The rear beam of a brush hood carries a roller brush in front of a cleaning robot, and nearly everything on the hood is fastened to it.

Datum: the middle of its length, and its top face.

- End plates stand 1012 mm apart. Each is held by M5 × 16 screws through 5 mm of plate, at 10, 30 and 50 mm below the top.
- Two brackets on the rear face, 283 mm either side of the middle, each have two M5 screws, 30 and 50 mm below the top.
- On top: a cover sheet at ±190, ±385 and ±495 mm, and cable clips at three more places, all M4.
- On the front, 50 mm below the top: rubber guards at ±212 and ±262 mm, M4.
- Bristles 120 mm across turn on an axis 84 mm ahead of the beam's middle.
- Each end carries about 30 N.
- Wet; 200 a year.

Seventeen screws meet this beam on three faces, which decides for slotted profile: slot nuts take them all without a drilled pattern. The screw rows lie 20 mm apart, so a 20 × 60 mm section with its slots at that pitch fits them directly.

It stands upright, with 60 mm in the direction of the weight. Each overhang beyond the brackets bends it with only 30 N × 223 mm = 6.7 N m. Being 20 mm deep, it leaves 14 mm to the free bristles.

The beam is sawn to 1012 mm. The three core holes at each end are tapped M5, 14 mm deep, and a screw uses 11 mm of that. Three screws in a row also keep an end plate from turning on the beam.

No holes go across it. Twelve of 5 mm, at 307 and 342 mm either side of the middle, would have nothing fastened in them, and at 200 beams a year they would be 2400 holes drilled for nothing.

CAD program (CadQuery, mm):

```python
"""Hood beam. The origin lies in the middle of its length and of its section, 30 mm below the top face; x points ahead to the brush, y up, and z along the beam."""

import math
import cadquery as cq

CELL, SLOT_W, SLOT_LIP, SLOT_DEPTH, SLOT_ROOM, PROFILE_WEB, PROFILE_BORE = 20, 5.4, 1.8, 6.3, 11, 1.6, 4.2  # series 20 profile, slot 5
END_TAP = 14  # thread depth in the profiles' ends
HOOD_L = 1012
BEAM_CELLS = 3


def slotted_profile(length, cells=1):
    """Series 20 profile, 20 wide and so many cells high."""
    half, web = CELL / 2, PROFILE_WEB / math.sqrt(2)
    side = [(half + 1, SLOT_W / 2), (half - SLOT_LIP, SLOT_W / 2), (half - SLOT_LIP, SLOT_ROOM / 2), (SLOT_ROOM / 2 + web, SLOT_ROOM / 2), (half - SLOT_DEPTH, half - SLOT_DEPTH - web)]
    slot = [(u, -v) for u, v in side] + side[::-1]
    core, wall = half - SLOT_DEPTH, half - SLOT_LIP
    void = [(core - web, core - half), (wall - web, wall - half), (wall - web, half - wall), (core - web, half - core)]
    void += [(-u, -v) for u, v in void]
    centres = [(k - (cells - 1) / 2) * CELL for k in range(cells)]

    base = cq.Workplane("XY", origin=(0, 0, -length / 2))
    groove = base.polyline(slot).close().extrude(length)
    hollow = base.polyline(void).close().extrude(length)

    profile = (
        cq.Workplane("XY")
        .box(CELL, CELL * cells, length)
        .edges("|Z")
        .fillet(1.5)
        .cut(base.pushPoints([(0, y) for y in centres]).circle(PROFILE_BORE / 2).extrude(length))
    )
    for y in centres:
        for turn in [0, 180] + [90] * (y == centres[-1]) + [270] * (y == centres[0]):
            profile = profile.cut(groove.rotate((0, 0, 0), (0, 0, 1), turn).translate((0, y, 0)))
    for y in centres[1:]:
        profile = profile.cut(hollow.translate((0, y - half, 0)))
    return profile


beam = slotted_profile(HOOD_L, BEAM_CELLS)
for end in (">Z", "<Z"):
    beam = (
        beam.faces(end)
        .workplane(origin=(0, 0, 0))
        .pushPoints([(0, (k - (BEAM_CELLS - 1) / 2) * CELL) for k in range(BEAM_CELLS)])
        .hole(5, END_TAP)
    )

result = beam
```
